Job: join a disc filter to a soft pipette holder, and give a float something to shut against when liquid is drawn too far. Datum is the holder's top face; depths run down.

- Holder: silicone, 15.2 mm across its top face, with a chamber 9.0 mm in diameter and 16 deep. The piece must seal in it and come out by hand.
- Filter above: male luer slip, 4.0 mm at the tip, 6% taper, its tip 4 mm deep; the filter's housing starts 4 mm above the datum. It is pressed down with about 20 N.
- Float cage below: a rigid cup whose rim lies 4.5 mm deep, bore 8.0 mm, straight to 7.5 deep. It hangs on this piece.
- Float: 45° conical nose, 5.6 mm across its base. It rises 1.5 mm, and its 2.4 mm circle must then be 7.0 mm deep.

Air at up to 0.2 bar; steam at 121 °C for 20 minutes. 20,000 a year.

One moulded PP piece can do all three jobs, and PP bears the steam. A 14 mm flange, 2 mm thick, rests on the holder's top and carries the filter's 20 N. It also gives an edge to pull by.

Below it the body is 10.0 to 10.1 mm across in the 9.0 mm chamber, so the silicone stretches round it and seals without a ring. At 4.5 mm depth it steps down to 8.08 mm, a light press in the cage's 8.0 mm bore, and the step stops the cage's rim.

The female luer is 4.29 mm at its mouth, with the 6% taper, and 8 mm deep. The filter's 4.0 mm tip meets this taper (4.29 − 4.0) / 0.06 = 4.8 mm down, and 20 N wedges it at about 5 mm, so it never touches the floor. The places in the brief would put it 6 mm in; the soft holder yields the last 1 mm. A 2.4 mm hole leads on to the seat, a 45° cone that opens to 5.4 mm and matches the float's nose. The mould parts under the flange, and the luer and seat are formed by cores along the axis.

The model, in build123d:

```python
"""Check valve seat. The datum, the holder's top face, lies at z = -14, and depths run toward -z."""

from build123d import *

FILTER_Z = -10
LUER_MOUTH = 4.29
LUER_TAPER = 0.06
LUER_L = 8
LUER_IN = 6
HOLDER_TOP = -14
CHAMBER_R = 4.5
SEAT_Z = -22.5
CAGE_TOP = -18.5
CAGE_R = 4


def turned(*points):
    """A round body about z from (radius, height) points; a third number rounds that corner."""
    with BuildPart() as part:
        with BuildSketch(Plane.XZ) as profile:
            Polygon(*[p[:2] for p in points], align=None)
            for r, z, radius in (p for p in points if len(p) > 2):
                fillet(profile.vertices().sort_by_distance((r, z, 0))[0], radius)
        revolve(axis=Axis.Z)
    return part.part


top = FILTER_Z - LUER_L + LUER_IN

result = turned((LUER_MOUTH / 2, top), (7, top), (7, HOLDER_TOP), (CHAMBER_R + 0.55, HOLDER_TOP), (CHAMBER_R + 0.5, CAGE_TOP), (CAGE_R + 0.04, CAGE_TOP), (CAGE_R + 0.04, SEAT_Z + 1),
              (CAGE_R - 0.3, SEAT_Z), (2.7, SEAT_Z), (1.2, SEAT_Z + 1.5), (1.2, top - LUER_L), ((LUER_MOUTH - LUER_TAPER * LUER_L) / 2, top - LUER_L))
```
